- Cools the upper pole (19 mm) of a disc thyristor and joins it to a bus bar: 70 W, 175 A rms, air at 40 °C blown sideways, seat at most 90 °C.
- Measure from the disc's axis and pole face.
- Bus bar: vertical face 84.5 behind, contact band 34 to 54 up. At 44.5 up: an M6 screw with a 4.4 waist, 6.7 right, and a 10 mm locating hole, 6.7 left. The screw must stay with the sink when loose and float sideways and in height when tight.
- Clamp: 4.4 kN on a 12 mm boss 9 up, under a bar 75 wide, 20 deep and 20 high that lies between the fins; dowels of 11.9 at 27.5 either side; a 3.5 spring pin, 6 long, stands 1.5 out of the seat.
- Left end face: M3 threads 45.9 and 29.5 ahead, 3.5 up; M4 13.5 ahead, 4.5 up.
- Both end faces, 66.4 ahead, 6.4 up: on the left a 4.8 thread-forming screw, on the right a barbed pin for a 3.8 hole.
- Yearly need: 3,000.

One extrusion in 6063-T6 can hold the seat, the fins and the bus flange, so the main current meets no joint between disc and bar. Thirteen fins give about 0.047 m², and 70 W at 50 K above the air then needs 30 W/m²K, to be tested.

Behind the fins a sloping web 2.5 mm thick climbs to the flange. Across the screw and the locating hole, 60 × 2.5 = 150 mm² remains, or 1.2 A/mm².

The screw's hole is tapped M6, then opened into an upright slot 5 wide and 10.5 long. Thread traces stay in the slot's flanks and hold the loose screw. Once its 4.4 waist is in the slot, it has 0.6 mm of play sideways and about 6 in height.

The two M3 threads sit in line with fin feet, where the 5 mm base has metal behind it. The seat strip stands 0.5 mm proud for facing, and the whole is nickel plated.

The model, in CadQuery:

```python
"""Upper sink. The cathode: its flange is screwed to the bus bar.

x runs right from the disc's axis; y runs back from the first fin's middle, 70.5 ahead of that axis;
z runs up from the disc's mid-plane, 7 below the pole face.
"""

import math

import cadquery as cq

WIDTH = 76
MID = 37.5  # up to the fin tips
FIN_PITCH, FIN_TIP, FIN_ROOT, ROOT_R, EDGE_R = 8.2, 1.5, 2.2, 1, 0.6
FRONT_FINS = 7
UPPER_REAR_FINS = 6
CLAMP_Y = 70.5  # axis of disc and clamp
REAR_FIN_Y = 2 * CLAMP_Y - (FRONT_FINS - 1) * FIN_PITCH
FRONT_Y = -FIN_ROOT / 2
SEAT_H, SEAT_L, LAND_H = 7, 37, 7.5  # seat for a TO-200AB disc, proud of the land beside it
FRONT_ROOT_H, BAY_H, REAR_ROOT_H, ROOT_FALL = 12.5, 16, 15, 0.3
STEP_Y, STEP_L, STEP_H = 95, 5, 9
TAIL_Y, TAIL_H, TAIL_T = 124, 10, 3
PORT_Y, PORT_H, PORT_D, PORT_SLIT, PORT_TOP_H = FIN_PITCH / 2, 13.4, 3.8, 2, 16  # for the screw and the barbed pin in the end faces
HEEL_Y, KNEE_H, FLANGE_Y, FLANGE_H, FLANGE_T = 144.5, 41, 155, 61, 2.5
LOCK_X, LOCK_H, LOCK_SLOT_W, LOCK_SLOT_L = 6.7, 51.5, 5, 10.5
LOCATOR_X, LOCATOR_D = -LOCK_X, 10
SIDE_SCREW_Y, SIDE_LUG_Y, SIDE_SCREW_H, SIDE_SCREW_DEPTH = 3 * FIN_PITCH, 5 * FIN_PITCH, 10.5, 9
PIN_D, PIN_L, PIN_PROUD = 3.5, 6, 1.5  # the spring pin centres the disc
P_CLIP_Y, P_CLIP_H, P_CLIP_SCREW_D = 57, 11.5, 4
BOLT_CENTRES = 55
BOLT_HOLE_D = 12
SCREW_D = 3
LOCK_D = 6


def rounded(corners):
    """A closed outline through corners (u, v, radius); the last corner is sharp."""
    outline = cq.Workplane("YZ").moveTo(*corners[-1][:2])
    for before, (u, v, radius), after in zip(corners[-1:] + corners, corners, corners[1:]):
        if radius == 0:
            outline = outline.lineTo(u, v)
            continue
        corner = cq.Vector(u, v)
        back = (cq.Vector(*before[:2]) - corner).normalized()
        ahead = (cq.Vector(*after[:2]) - corner).normalized()
        reach = radius / math.tan(back.getAngle(ahead) / 2)
        start, end = corner + back * reach, corner + ahead * reach
        outline = outline.lineTo(start.x, start.y).tangentArcPoint((end.x, end.y), relative=False)
    return outline.close()


def sink_section(rear_fins, tail):
    """The extrusion, with seat, screw port, fins and clamp bay; tail closes the rear end."""
    fins = [i * FIN_PITCH for i in range(FRONT_FINS)] + [REAR_FIN_Y + i * FIN_PITCH for i in range(rear_fins)]
    roots = [LAND_H, PORT_TOP_H] + [FRONT_ROOT_H] * (FRONT_FINS - 2) + [BAY_H]
    roots += [REAR_ROOT_H - i * ROOT_FALL for i in range(rear_fins - 1)] + [TAIL_H + TAIL_T]
    corners = []
    for y, before, behind in zip(fins, roots, roots[1:]):
        corners += [(y - FIN_ROOT / 2, before, ROOT_R), (y - FIN_TIP / 2, MID, EDGE_R),
                    (y + FIN_TIP / 2, MID, EDGE_R), (y + FIN_ROOT / 2, behind, ROOT_R)]
    corners[1] = (FRONT_Y, MID, EDGE_R)  # the front face is square to the seat
    seat_front, seat_rear = CLAMP_Y - SEAT_L / 2, CLAMP_Y + SEAT_L / 2
    corners += tail + [(TAIL_Y, TAIL_H, 0), (STEP_Y + STEP_L, STEP_H, 0), (STEP_Y, LAND_H, 0),
                       (seat_rear, LAND_H, 0), (seat_rear, SEAT_H, 0), (seat_front, SEAT_H, 0), (seat_front, LAND_H, 0)]
    port = (  # screw port
        cq.Workplane("YZ", origin=(0, PORT_Y, PORT_H))
        .circle(PORT_D / 2)
        .extrude(WIDTH / 2, both=True)
        .moveTo(0, PORT_D / 2)
        .rect(PORT_SLIT, PORT_D)
        .extrude(WIDTH / 2, both=True)
    )
    return rounded(corners).extrude(WIDTH / 2, both=True).cut(port)


def upper_section():
    inner = FLANGE_Y - FLANGE_T
    return sink_section(UPPER_REAR_FINS, [
        (HEEL_Y - 1.6, TAIL_H + TAIL_T, 2), (inner, KNEE_H + 0.5, 3), (inner, FLANGE_H, EDGE_R),
        (FLANGE_Y, FLANGE_H, EDGE_R), (FLANGE_Y, KNEE_H, 5), (HEEL_Y, TAIL_H, 4)])


def sink(section, pin_depth):
    seat = cq.Workplane("XY", origin=(0, CLAMP_Y, SEAT_H))
    pin_hole = seat.circle(PIN_D / 2).extrude(pin_depth)
    bolt_holes = seat.rarray(BOLT_CENTRES, 1, 2, 1).circle(BOLT_HOLE_D / 2).extrude(BAY_H)
    return section.cut(pin_hole).cut(bolt_holes)


flange = cq.Workplane("XZ", origin=(0, FLANGE_Y, 0))
locator = flange.moveTo(LOCATOR_X, LOCK_H).circle(LOCATOR_D / 2).extrude(FLANGE_T)
lock = (  # M6 thread in the slot's flanks keeps the screw captive
    flange.moveTo(LOCK_X, LOCK_H)
    .slot2D(LOCK_SLOT_L, LOCK_SLOT_W, 90)
    .extrude(FLANGE_T)
    .union(flange.moveTo(LOCK_X, LOCK_H).circle(LOCK_D / 2).extrude(FLANGE_T))
)

side = cq.Workplane("YZ", origin=(-WIDTH / 2, 0, 0))  # threads in the left end face: two M3, one M4
side_screws = (
    side.pushPoints([(SIDE_SCREW_Y, SIDE_SCREW_H), (SIDE_LUG_Y, SIDE_SCREW_H)])
    .circle(SCREW_D / 2)
    .extrude(SIDE_SCREW_DEPTH)
)
clip_screw = side.moveTo(P_CLIP_Y, P_CLIP_H).circle(P_CLIP_SCREW_D / 2).extrude(SIDE_SCREW_DEPTH)

result = (
    sink(upper_section(), PIN_L - PIN_PROUD)
    .cut(locator)
    .cut(lock)
    .cut(side_screws)
    .cut(clip_screw)
)
```
